Five of these stand between the base plate and the deck of a delivery robot and carry all that is above.

Requirements:
- The lower plate is 15 mm steel and the upper one 4 mm steel. Their facing sides are 177 mm apart and must end up parallel.
- Both plates have 6.6 mm holes at each place. Screws are driven from outside the pair, 25 mm long from below and 16 mm from above.
- Two of the five pass through 18 mm holes in a plastic cover.
- Load on each, when the robot is lifted by its upper body: 250 N along its length, either way. Add 25 N sideways at the top.
- Dry, but some mop water can reach it.
- It should not matter which end is up.
- 10,000 a year.

Ten thousand a year of a plain pillar is bar-lathe work, so I choose free-cutting steel: round bar, faced to 177 mm, chamfered, drilled and tapped.

Strength doesn't set the diameter. Held at both ends, 25 N x 177 / 2 = 2,200 N mm on a 16 mm bar gives under 6 MPa. What counts is the end face. With a 6.6 mm hole in the plate and a half-millimetre chamfer, a 16 mm bar keeps a seat from 6.6 to 15 mm across, enough to stand square when the screw is tight. It also passes the 18 mm holes with 1 mm all round.

Both ends have the same M6 thread, 16 mm deep. The lower screw reaches 10 mm into it and the upper one 12 mm, so neither bottoms. Being the same at both ends, it can't be fitted wrongly. Zinc plating keeps off rust.

CAD program (FreeCAD, mm):

```python
"""Post."""

import FreeCAD as App
import Part
from FreeCAD import Vector

BASE_Z = 30
BASE_T = 15
BASE_TOP = BASE_Z + BASE_T
POST_D, POST_TAP = 16, 16
DECK_Z = 222
EDGE = 0.5  # lead-in chamfer

CORE = {3: 2.5, 4: 3.3, 5: 4.2, 6: 5}  # tap drills
RUN_OUT = 3


def tapped(place, thread, depth):
    """A blind thread, with the drilled hole below it."""
    core = CORE[thread] / 2
    bottom = -depth - RUN_OUT
    hole = Part.makeCylinder(thread / 2, depth, Vector(0, 0, -depth))
    drill = Part.makeCylinder(core, RUN_OUT, Vector(0, 0, bottom))
    tip = Part.makeCone(0, core, 0.6 * core, Vector(0, 0, bottom - 0.6 * core))
    return hole.multiFuse([drill, tip]).removeSplitter().transformed(place.toMatrix())


diameter = POST_D
length = DECK_Z - BASE_TOP
thread = 6
depth = POST_TAP

bar = Part.makeCylinder(diameter / 2, length)
bar = bar.makeChamfer(EDGE, [e for e in bar.Edges if isinstance(e.Curve, Part.Circle)])
for at in (
    App.Placement(Vector(0, 0, length), App.Rotation()),
    App.Placement(Vector(0, 0, 0), App.Rotation(Vector(1, 0, 0), 180)),
):
    bar = bar.cut(tapped(at, thread, depth))

result = bar
Part.show(result)
```
